Behind a clear dome, a zoom camera tilts through 180° inside a housing that this part forms. All sizes run from the tilt axis's centre. The camera body is 28 mm wide along that axis, 34 mm high and 42 mm long; its 29.2 mm barrel ends 40 mm ahead. M2.5 threads lie in its side, 12 mm either side of the axis. On one side a motor shaft, 5 mm with flats 3 mm apart, reaches in from x = 22.5 to 14.5, past a support that begins at x = 20.3. On the other side a disc of 75.4 mm carries the bearing and must close the housing. Two 4 mm posts on the motor's side, at 32 mm radius, end the travel. The dome's inner radius is 49 mm, its centre 2.5 mm lower. The motor gives 0.06 N m; 100 a year.

The dome leaves 46.5 mm at the crown, so a sphere of 44.5 mm radius clears it by 2 mm. Sliced to 39 mm width, it passes the support with 0.8 mm to spare.

Hollow, ball-shaped and with bosses inside, it suits sintered PA12: no tool, and 2 mm walls keep the tilting mass low. One side is open at 76 mm diameter, which lets the camera in and takes the disc. On the other, an inner boss meets the camera's side and two countersunk holes hold it. The barrel looks out through a 30 mm hole in a flat with a bevelled ring.

The shaft's slot is milled to 2.92 mm, slightly under the 3 mm flats, so the ball has no play on the shaft; the play in the motor's own 85:1 gears still reaches the picture. A 4 mm pin at 32 mm radius runs against the posts with only 0.06 / 0.032 = 2 N, so it can serve for finding zero as well.

The part in build123d (millimetres):

```python
"""Camera ball."""

from math import sqrt
from build123d import *

CLEARANCE = {2: 2.4, 2.5: 2.9, 3: 3.4, 4: 4.5, 5: 5.5, 6: 6.6}
BALL_R = 44.5
BALL_WALL = 2
BALL_HALF = 19.5
EYE_R = 15
EYE_RING_R = 18.3
ZOOM_HALF, ZOOM_SCREW_Y = 14, 12
TILT_SLOT = (2.92, 5.05)
STOP_R = 32
STOP_D = 4
STOP_L = 3.5
UP, DOWN = (Align.CENTER, Align.CENTER, Align.MIN), (Align.CENTER, Align.CENTER, Align.MAX)
CUT = Mode.SUBTRACT
SIDES = (-1, 1)


def face_at(origin, normal, x_dir=None):
    return Plane(origin=origin, x_dir=x_dir, z_dir=normal).location


def on(frames, places):
    return [frame * place for frame in frames for place in places]


def lifted(places, z):
    return on(places, [Pos(0, 0, z)])


def drilled(places, d, depth):
    with Locations(*places):
        Cylinder(d / 2, depth, align=DOWN, mode=CUT)


def countersunk(places, d, depth, head=None):
    head = head or 2.24 * d
    drilled(places, CLEARANCE[d], depth)
    with Locations(*places):
        Cone(d / 2, head / 2, (head - d) / 2, align=DOWN, mode=CUT)


ACROSS = Rot(0, 90, 0)
ZOOM_SCREWS = [Pos(0, s * ZOOM_SCREW_Y, BALL_HALF) for s in SIDES]


def tilt_stop(angle):
    return Rot(-angle, 0, 0) * Pos(BALL_HALF, -STOP_R, 0) * ACROSS


EYE = face_at((0, -sqrt(BALL_R ** 2 - EYE_RING_R ** 2), 0), (0, -1, 0))

with BuildPart() as ball:
    Sphere(BALL_R, rotation=(0, 90, 0))
    Box(2 * BALL_HALF, 100, 100, mode=Mode.INTERSECT)
    with BuildPart(mode=CUT):
        Sphere(BALL_R - BALL_WALL, rotation=(0, 90, 0))
        with Locations((0, 11.5, 0)):
            Box(2 * (BALL_HALF - BALL_WALL), 100, 100, mode=Mode.INTERSECT)
    drilled([Rot(0, -90, 0) * Pos(0, 0, BALL_HALF)], 76, 3)
    with Locations(ACROSS * Pos(0, 0, ZOOM_HALF)):
        Cylinder(17, 4, align=UP)
    drilled(lifted([EYE], 6), 2 * EYE_RING_R + 1, 6)
    with Locations(EYE):
        Cone(EYE_RING_R - 0.8, EYE_RING_R - 2, 0.8, align=UP)
    drilled(lifted([EYE], 2), 2 * EYE_R, 6)
    with Locations((BALL_HALF, 0, 0)):
        Box(12, *TILT_SLOT, mode=CUT)  # grips the flats of the tilt motor's shaft without play
    with Locations(tilt_stop(0)):
        Cylinder(STOP_D / 2, STOP_L, align=UP)  # the motor finds its zero by running this pin against a post on its support
    countersunk(on([ACROSS], ZOOM_SCREWS), 2.5, 6)

result = ball.part
```
